A slim air cylinder stands beside a vertical stage and pushes its load up; this part ties the cylinder to the stage's base. Take the base's flank as x 0, its mounting face as z 0, and y upward along the travel from the part's middle. The flank is 18 mm high, with M3 threads at y ±7.5, z 9 and a 4 mm dowel, 4 mm proud, at y 0, z 9. The cylinder's axis is at x 17.5, z 27. Its nose is M10 × 1 and 8 mm long, above a shoulder at y −4; below that come a 15 mm neck with spanner flats and, from y −13, an 18 mm barrel. A moving ear comes down to y 16.5, and another moving part passes at z 40.5. On one side of the stage a fixed tray stands at x 30.5, from z 9.5 to 23. The thrust is 141 N downward at 7 bar. 400 a year, half of them for a second cylinder on the opposite flank: there the part is turned end for end, and the nose comes in at y 4.

The cylinder's nose has 8 mm of thread, so it screws into a lug 8 mm thick and needs no nut. The lug is rounded at 12.5 mm radius, which leaves 7.5 mm of metal round the thread and puts its top at z 39.5, 1 mm under the part that passes. The thread has a 0.3 mm lead-in, 10.6 mm across, at both mouths: with one at y −4 only, the half of the parts that are turned end for end would take the nose at a mouth without one.

Behind the lug is a block 23 mm long and as high as the flank. Thrust at 17.5 mm from the flank tries to tip it off: the upper M3 takes about 141 × 17.5 / 19 = 130 N, of a yield load near 3 kN. It also acts 18 mm in front of the screws, and the turn of 141 × 18 / 15 = 170 N across each must be held by friction. A shallow relief of 10 mm radius leaves 2.5 mm round the neck.

The profile is constant along y except for the lug, so it is milled from both ends in 6061-T6, then drilled from the sides.

CAD program (CadQuery, mm):

```python
"""Cylinder bracket."""

import cadquery as cq

LEAD_IN = 0.3  # chamfer at the mouths of dowel holes and seats
WIDTH = 165
SIDE = WIDTH / 2
FLANK_Z = 18
POCKET_R = 3.5
CYLINDER_X, CYLINDER_Z = 100, 27
NOSE_D = 10
BRACKET_W = 30
BRACKET_L = 23
BRACKET_PITCH = 15
LUG_T, LUG_R, RELIEF_R = 8, 12.5, 10
DOWEL_D = 4
DOWEL_IN = 6
DOWEL_SLIP = 4.1

x = CYLINDER_X - SIDE

relief = (
    cq.Workplane("XZ")
    .center(x, CYLINDER_Z)
    .circle(RELIEF_R)
    .extrude(BRACKET_L, both=True)
)

lug = (
    cq.Workplane("XZ")
    .lineTo(BRACKET_W, 0)
    .lineTo(BRACKET_W, CYLINDER_Z)
    .threePointArc((x, CYLINDER_Z + LUG_R), (x - LUG_R, CYLINDER_Z))
    .lineTo(x - LUG_R, FLANK_Z + POCKET_R)
    .tangentArcPoint((x - LUG_R - POCKET_R, FLANK_Z), relative=False)
    .lineTo(0, FLANK_Z)
    .close()
    .extrude(LUG_T / 2, both=True)
)

bracket = (
    cq.Workplane("XY")
    .box(BRACKET_W, BRACKET_L, FLANK_Z, centered=(False, True, False))
    .cut(relief)
    .union(lug)
)

# bracket screws
bracket = (
    bracket.copyWorkplane(cq.Workplane("YZ", origin=(BRACKET_W, 0, FLANK_Z / 2)))
    .rarray(BRACKET_PITCH, 1, 2, 1)
    .cboreHole(3.4, 6, 6.5)
)

# dowel: reamed, with the drilled hole going deeper
bracket = (
    bracket.copyWorkplane(cq.Workplane("ZY", origin=(0, 0, FLANK_Z / 2)))
    .cskHole(DOWEL_SLIP, DOWEL_D + 2 * LEAD_IN, 90, depth=DOWEL_IN + 1)
    .copyWorkplane(cq.Workplane("ZY", origin=(0, 0, FLANK_Z / 2)))
    .hole(DOWEL_SLIP - 0.2, depth=DOWEL_IN + 2)
)

# cylinder nose
bracket = (
    bracket.copyWorkplane(cq.Workplane("XZ", origin=(x, -LUG_T / 2, CYLINDER_Z)))
    .cskHole(NOSE_D, NOSE_D + 2 * LEAD_IN, 90, depth=LUG_T)
)

# far nose lead-in: the nose comes in here when the part is turned end for end
bracket = (
    bracket.copyWorkplane(cq.Workplane("ZX", origin=(x, LUG_T / 2, CYLINDER_Z)))
    .cskHole(NOSE_D, NOSE_D + 2 * LEAD_IN, 90, depth=LUG_T)
)

result = bracket
```
